- The visible top of a robot's rear deck, where two castings ride side by side. 150 a year.
- Datum: its own centre; x across, y rearward; mm.
- Surround: a 4 mm cover sheet with an opening 427.6 × 293.6, corners R32.8. Both lie on the same supporting plate.
- Supporting plate: M4 threads at x ±185, y ±118. It has a window at x ±132, y −128 to 112, open from below until this part is fitted.
- Six locating posts, 9.5 in diameter with an M4 thread in the foot, stand at x −122, y −41; x −116 and −40, y −104; and the same three 160 further right.
- Two presence sensors, 12 × 26 × 8, at x ±14, y −90; each has two M3 clearance holes, 6 before and behind its centre. Their leads run over the deck and down through a grommet in the cover sheet, at x −238, y −30.
- Load: 0.5 kg a casting, and 150 N sideways on a post when one is knocked.
- Parts may be oily; the surface is wiped.

The posts set where the castings sit, so their holes should all be cut in one piece and in one setting. A flat 4.76 mm plate of 6061, laser-cut and powder coated, does that. It stands 0.8 mm above the cover sheet, and the outline leaves 0.8 mm all round. A cloth wiped inward can catch on that step, and the plate is drawn with a sharp edge: its upper edge must be rounded by about 0.5 mm before coating.

Each post is drawn down by a screw from below through a 4.5 mm hole, so nothing but the post shows. Those screw heads lie inside the window of the supporting plate. Posts and sensors are therefore mounted on the bench, and the deck goes on as one unit.

The sensors are screwed from above, into M3 threads in the plate itself; the 12 mm screws reach 4 mm in, which is eight turns. Four countersunk M4 screws at the corners hold the plate and leave the top smooth for wiping. They can be reached with the castings off, without touching the covers.

The model, in FreeCAD:

```python
"""Deck plate."""

import FreeCAD as App
import Part
from FreeCAD import Vector

INSERT = (426, 292)
INSERT_R = 32
REAR_Y = 208
PLATE = 4.76
CLEAR = {3: 3.4, 4: 4.5, 5: 5.5, 6: 6.6, 8: 9}
STATIONS, STATION_POSTS = [(-80, 132), (80, 132)], [(-42, 35), (-36, -28), (40, -28)]
DECK_SENSORS, DECK_SENSOR_HOLES = [(-14, 118), (14, 118)], [(0, -6), (0, 6)]


def pair(x, *ys):
    """Left and right of the middle plane."""
    return [(s * x, y) for y in ys for s in (1, -1)]


def quad(x, *ys):
    """Left and right, fore and aft."""
    return pair(x, *dict.fromkeys(s * y for y in ys for s in (1, -1)))


INSERT_SCREWS = quad(185, 118)
WORK_POSTS = [(x + u, y + v) for x, y in STATIONS for u, v in STATION_POSTS]
DECK_SENSOR_SCREWS = [(x + u, y + v) for x, y in DECK_SENSORS for u, v in DECK_SENSOR_HOLES]


def on_top(points, z):
    return [Vector(x, y, z) for x, y in points]


def holes(shape, places, d, depth):
    return shape.cut([Part.makeCylinder(d / 2, depth, p - Vector(0, 0, depth)) for p in places])


def countersunk(shape, places, size, depth):
    """For ISO 10642."""
    shape = holes(shape, places, CLEAR[size], depth)
    height = 1.12 * size - CLEAR[size] / 2
    return shape.cut([
        Part.makeCone(CLEAR[size] / 2, 1.12 * size, height, p - Vector(0, 0, height)) for p in places
    ])


part = Part.makeBox(*INSERT, PLATE, Vector(-INSERT[0] / 2, -INSERT[1] / 2, 0))
part = part.makeFillet(INSERT_R, [e for e in part.Edges if e.BoundBox.ZLength > PLATE / 2])
part = countersunk(part, on_top(INSERT_SCREWS, PLATE), 4, PLATE)
part = holes(part, on_top([(x, y - REAR_Y) for x, y in WORK_POSTS], PLATE), CLEAR[4], PLATE)
part = holes(part, on_top([(x, y - REAR_Y) for x, y in DECK_SENSOR_SCREWS], PLATE), 3, PLATE)

result = part.removeSplitter()
Part.show(result)
```
